- The robot arm bolts to this plate, which is the top of a welded floor stand.
- Datum: plate centre, upper face.
- Arm foot: 190 mm across, centred at x −82, y −94. Four M8 bolts on a 170 mm circle at 38°, 128°, 218° and 308°, reaching 11.5 mm below the face. Two 8 mm dowels on the same circle at 173° and 353°, reaching 8 mm down.
- The seat under the foot must be flat within 0.1 mm.
- Below: a 200 mm square column in the middle, with a rib from each side, all welded on.
- Beside the foot, a strip 180 mm wide must stay free for a tray.
- Peak moment from the arm: 433 Nm.
- Mass below 26 kg. Yearly need: 1,000.

A 430 mm square holds the foot with 26 mm to spare at the nearest edge. On the other side 202 mm stays free for the tray.

The foot lies across the column's weld lines, and welding pulls a plate out of flat. So the blank is laser cut from thicker S235 plate, welded, and only then faced to 16 mm and drilled. That gives the flat seat and true hole positions together. At 16 mm it weighs 23 kg; 20 mm would be 29 kg.

The bolt threads go right through, so the full 11.5 mm of each bolt holds. The worst bolt pulls about 2 × 433 / (4 × 0.085) = 2.5 kN. The dowel holes are blind and 8 mm deep, so the dowels can't drop through.

Corners have a 28 mm radius and edges are broken by 0.5 mm. Two plain holes, 10 and 12 mm, lie near one corner.

CAD program (CadQuery, mm):

```python
"""Top plate. Its underside lies at z = 0, so the brief's datum, the centre of the upper face, is at z = 16."""

import math
import cadquery as cq

BASE_TURN = 38  # of the base on the pedestal
FOOT_CIRCLE = 170
FOOT_DOWEL = 8
FOOT_BOLTS, FOOT_DOWELS = [0, 90, 180, 270], [135, 315]  # the arm needs all four bolts
PLATE = 16
STAND_CENTRE = (82, 94)
TOP_PLATE = 430
PLATE_CORNER = 28
PLATE_EDGE = 0.5  # break of the cut edges
SPARE_HOLES = [(151, -155, 10), (181, -155, 12)]  # x, y, diameter


def polar(r, angle):
    return (r * math.cos(math.radians(angle)), r * math.sin(math.radians(angle)))


def circle(d, angles):
    """Places on a bolt circle."""
    return [polar(d / 2, a) for a in angles]


# the base, seen from the top plate
ON_PLATE = cq.Workplane("XY", origin=(-STAND_CENTRE[0], -STAND_CENTRE[1], PLATE)).transformed(rotate=(0, 0, BASE_TURN))


def make_top_plate():
    plate = (
        cq.Workplane("XY")
        .box(TOP_PLATE, TOP_PLATE, PLATE, centered=(True, True, False))
        .edges("|Z")
        .fillet(PLATE_CORNER)
        .faces("|Z")
        .edges()
        .chamfer(PLATE_EDGE)
    )
    plate = plate.copyWorkplane(ON_PLATE).pushPoints(circle(FOOT_CIRCLE, FOOT_BOLTS)).hole(8)
    plate = plate.copyWorkplane(ON_PLATE).pushPoints(circle(FOOT_CIRCLE, FOOT_DOWELS)).hole(FOOT_DOWEL, FOOT_DOWEL)
    upper_face = cq.Workplane("XY", origin=(0, 0, PLATE))
    for x, y, d in SPARE_HOLES:
        plate = plate.copyWorkplane(upper_face).pushPoints([(x, y)]).cskHole(d, d + 2 * PLATE_EDGE, 90)
    return plate


result = make_top_plate()
```
